Sensors and air fittings inside a machine's sheet-metal hood need setting now and then. The hood has a window for this in its left side, and this part closes it.

Datum: centre of the window.
- Window: 380 mm long, 94 mm high, corners of 8 mm, in 1.52 mm steel sheet.
- M4 clinch nuts, flush with the outside of the hood, at 200 mm to each side and 45 mm up and down.
- A guard arm runs along the hood 63 mm below the datum. The hood's top bend begins 66 mm above it.
- It must come off with one hex key and keep fingers out while the machine runs.
- No load beyond a push by hand.
- 300 a year.

A flat plate over the window is enough: there is no pressure or liquid to seal, and the hood's face is flat all round. I cut it by laser from DC01, 1.52 mm thick, and powder-coat it. Folded edges would stiffen it but would stand off the hood.

It measures 420 x 118 mm. That laps the window by 20 mm at each end, with the screws in the middle of the lap, 10 mm from either edge. Above and below, where there are no screws, 12 mm is enough. The plate then ends 4 mm above the guard arm and 7 mm below the top bend.

Four 4.5 mm holes give the M4 screws some play for the nuts' positions. The corners are rounded to 5 mm so that they don't scratch a hand.

CAD program (OpenSCAD, mm):

```openscad
// Service cover.

$fn = 96;

THIN = 1.52;
SERVICE_WINDOW = [190, 47];
SERVICE_LAP = [20, 12];
SERVICE_SCREWS = [for (y = [-200, 200], z = [-45, 45]) [y, z]];
CLEAR = 4.5;  // M4

width = 2 * (SERVICE_WINDOW[0] + SERVICE_LAP[0]);
height = 2 * (SERVICE_WINDOW[1] + SERVICE_LAP[1]);

module cover() {
    offset(r = 5) offset(delta = -5)
        square([width, height], center = true);
}

module screw_holes() {
    for (p = SERVICE_SCREWS)
        translate(p) circle(d = CLEAR);
}

translate([-THIN, 0, 0])
    rotate([90, 0, 90])
        linear_extrude(THIN)
            difference() {
                cover();
                screw_holes();
            }
```
